The upright shoulder joint of a hand-guided arm turns so easily that it would drift. This piece rubs on the fixed housing under the joint and gives a steady drag.

- The housing's flat steel face is free for rubbing between 57 and 64 mm diameter about the joint's axis.
- Inside it, flush with that face, lies a steel cap that turns with the arm. It has three M6 threads on a 20 mm radius, 120° apart, and must not be rubbed.
- An M6 x 16 screw in each thread pulls through disc springs, 12.5 mm across and 2.6 high in all (3 when free), with 450 N. At least 5 mm of thread must engage.
- The cap's central M12 screw should be reachable with an 8 mm key.
- Drag of at least 10 N·m, dry and without stick-slip. Grease is sealed off.
- Turned by hand, ±110°. Forty a year.

Only a narrow ring of the housing may be rubbed, so the disc touches with a rim from 57 to 64 mm. Three stacks of springs press it with 1,350 N. At a mean radius of 30 mm and a friction value of 0.3 that gives 12 N·m, at a pressure of 2 MPa.

Phenolic laminate runs dry on steel and is stiff enough to carry the springs directly. It is turned from rod, rim and bore together, and then drilled.

The rim stands 1 mm proud. That keeps the web off the cap and is also the wear allowance. The springs are pressed in by only 0.45 mm, though, and 0.1 mm of wear takes the drag under 10 N·m. So the screws must be turned in as the rim wears, a tenth of a turn for each 0.1 mm. The web is 6 mm thick, so disc and springs take 9.6 mm of the screw and leave 6.4 mm in the thread.

The 6.4 mm holes let the disc follow its wear along the screws while they turn it. A 20 mm bore lets the key through to the central screw.

CAD program (OpenSCAD, mm):

```openscad
// Brake disc, drawn upside down: the housing's face lies at z = 0, and the disc stands on it.

$fn = 96;

BRAKE_DISC = [20, 64, 6];  // bore, outside, thickness
BRAKE_RIM = [57, 1];       // the rim's bore and height
BRAKE_SCREW_R = 20;
BRAKE_HOLE = 6.4;

eps = 0.01;

bore = BRAKE_DISC[0];
d = BRAKE_DISC[1];
t = BRAKE_DISC[2];
rim = BRAKE_RIM[0];
h = BRAKE_RIM[1];

difference() {
    rotate_extrude()
        polygon([
            [bore / 2, h], [rim / 2, h], [rim / 2, 0],
            [d / 2, 0], [d / 2, h + t], [bore / 2, h + t]
        ]);

    for (a = [0:120:240])
        rotate([0, 0, a])
            translate([BRAKE_SCREW_R, 0, h - eps])
                cylinder(d = BRAKE_HOLE, h = t + 2 * eps);
}
```
